- Hangs a servo motor from a robot's casting so that its belt can be tensioned. Two joints use it: 1,000 a year.
- Datum: shaft axis at the motor's face, z along the shaft.
- Motor: Ø38 body, Ø18 pilot 1.8 high, four M3 on Ø28 at 45°.
- Casting: flat face at z 21 with M4 threads at x -4 and 9, y ±24.5.
- Belt 6 wide, centred on z 10.5, running toward -x. The driven pulley is Ø48 at x -36.5 in one joint and Ø40.5 at x -30 in the other.
- The motor must shift 1 mm either way along x.
- Drive pull is about 50 N, plus belt tension.
- The motor sheds heat through this part.

Heat has to pass from the motor's face into the casting, so I want solid aluminium with bare faces. I mill the bracket from 6061 bar in two set-ups and only tumble it. A bent sheet would be a thinner path for the heat.

It is a channel of 30 x 59 x 21 mm. The 3 mm floor takes the motor's pilot and four screws. Two legs, 10 mm thick, reach the casting. The 39 mm between them lets the belt out and both driven pulleys in: the larger is 21 mm across where it enters, the smaller 27.

Slots 5 mm wide run through the legs with 2 mm of travel, so the whole bracket slides along the belt. The screws go in from the motor's side, where their washers clear its body by about 1 mm.

CAD program (OpenSCAD, mm):

```openscad
// Motor bracket. Carries the J1 or J4 motor over its belt, and leads its heat into the casting.

$fn = 96;
eps = 0.1;

LEAD_IN = 0.5;
CLEAR_3 = 3.4;
PLATE_SLIDE = 2;

// bracket of the J1 and J4 motors
MOUNT = [30, 59];
MOUNT_H = 21;
MOUNT_GAP = 39;
MOUNT_SLOT = 5;

// sizes of the motor's mounting
MOTOR_80_PILOT = 18;
MOTOR_80_PCD = 28;
MOTOR_80_PLATE = 3;

function corners(w, h, about = [0, 0]) =
    [for (i = [-1, 1], j = [-1, 1]) about + [i * w / 2, j * h / 2]];

MOUNT_SCREWS = corners(13, 49, [2.5, 0]);

module slot(length, d) {
    hull()
        for (x = [-length / 2, length / 2])
            translate([x, 0]) circle(d = d);
}

// Bored from below, with a lead-in at the mouth.
module seat(d, depth) {
    r = d / 2;
    rotate_extrude()
        polygon([[0, -eps], [r + LEAD_IN + eps, -eps], [r, LEAD_IN], [r, depth], [0, depth]]);
}

module motor_screws() {
    for (angle = [45 : 90 : 315])
        rotate([0, 0, angle]) translate([MOTOR_80_PCD / 2, 0, 0]) children();
}

module bracket() {
    difference() {
        linear_extrude(MOUNT_H)
            difference() {
                square(MOUNT, center = true);
                for (p = MOUNT_SCREWS)
                    translate(p) slot(PLATE_SLIDE, MOUNT_SLOT);
            }

        translate([-MOUNT[0] / 2 - eps, -MOUNT_GAP / 2, MOTOR_80_PLATE])
            cube([MOUNT[0] + 2 * eps, MOUNT_GAP, MOUNT_H]);

        seat(MOTOR_80_PILOT, MOTOR_80_PLATE + 0.5);
        motor_screws()
            translate([0, 0, -eps]) cylinder(d = CLEAR_3, h = MOTOR_80_PLATE + 0.5 + eps);
    }
}

bracket();
```
